The body of a ball launcher swivels on a fixed, upright steel pivot. This part holds the pivot's two bearings in the body's floor plate. Heights count from the plate's top face.
- Floor plate: 3 mm aluminium with a 42.2 mm hole on the axis and four 4.5 mm holes at 27 mm radius, 90° apart.
- Bearings: two 6003 (17 x 35 x 10 mm), which the pivot sets at -8 to +2 mm and +15 to +25 mm.
- Load: 150 N of body and balls, downward. A push on the hopper from the front or rear adds up to 24 N m of tipping before outer rollers help.
- Motion: slow, 25° each way.
- Room under the plate: 6 mm, down to a tray at -9 mm; a 46 mm opening on the axis leads on through the tray, down to -11 mm.
- Outdoors, with dew and grit.
- 4,000 a year.

Both bearings must share one axis, and their seats must stay round, so I turn the part from 6061-T6 bar and bore it from both ends. The seats are 34.99 mm, a light press with retaining compound. Between them the bore narrows to 31 mm; that leaves 2 mm shoulders, which rest on the lower outer ring and locate the upper one.

If the bearings took all 24 N m, each would see 24 / 0.023 = about 1 kN. The wall round the seats is 3.5 mm, for a 42 mm body that also centres itself in the plate.

A flange, 64 mm across and 6 thick, lies on the plate. Four M4 threads go right through it, so 8 mm screws from below get 5 mm of thread after the plate. They carry the body's weight in tension, under 40 N each; they stand at 45° to the push, so if the two on one side held the tipping moment against the flange's far edge, 51 mm away, each would see 24 / 0.051 / 2 = about 235 N more. Half-millimetre chamfers lead the bearings in.

CAD program (build123d, mm):

```python
"""Hub. Heights count from the ground, so the floor plate's top face is at z = 37; x points to the rear."""

from math import cos, radians, sin
from build123d import *

HUB_Z, HUB_D, HUB_FLANGE, HUB_CIRCLE = (29, 62), 42, 64, 27
SWIVEL_BEARING = (17, 35, 10, 22.8)  # 6003: bore, outside, width, inner ring
SEAT_GRIP = 0.01  # light press seats in aluminium, with retaining compound
FLOOR_Z = 34
PLATE_T = 3
FLOOR_TOP = FLOOR_Z + PLATE_T


def polar(r, angle):
    return r * cos(radians(angle)), r * sin(radians(angle))


HUB_PROFILE = [(HUB_D / 2 - 0.5, HUB_Z[0]), (HUB_D / 2, HUB_Z[0] + 0.5), (HUB_D / 2, FLOOR_TOP), (HUB_FLANGE / 2, FLOOR_TOP), (HUB_FLANGE / 2, FLOOR_TOP + 6), (HUB_D / 2, FLOOR_TOP + 6),
               (HUB_D / 2, HUB_Z[1] - 0.5), (HUB_D / 2 - 0.5, HUB_Z[1])]
HUB_SEAT, HUB_BORE = (SWIVEL_BEARING[1] - SEAT_GRIP) / 2, 15.5
HUB_INSIDE = [(HUB_SEAT + 0.5, HUB_Z[1]), (HUB_SEAT, HUB_Z[1] - 0.5), (HUB_SEAT, HUB_Z[1] - SWIVEL_BEARING[2]), (HUB_BORE, HUB_Z[1] - SWIVEL_BEARING[2]),
              (HUB_BORE, HUB_Z[0] + SWIVEL_BEARING[2]), (HUB_SEAT, HUB_Z[0] + SWIVEL_BEARING[2]), (HUB_SEAT, HUB_Z[0] + 0.5), (HUB_SEAT + 0.5, HUB_Z[0])]
HUB_HOLES = [polar(HUB_CIRCLE, a) for a in (45, 135, 225, 315)]

with BuildPart() as part:
    with BuildSketch(Plane.XZ):
        Polygon(*HUB_PROFILE, *HUB_INSIDE, align=None)
    revolve(axis=Axis.Z)
    with Locations(*HUB_HOLES):
        Hole(2, depth=100)  # M4

result = part.part
```
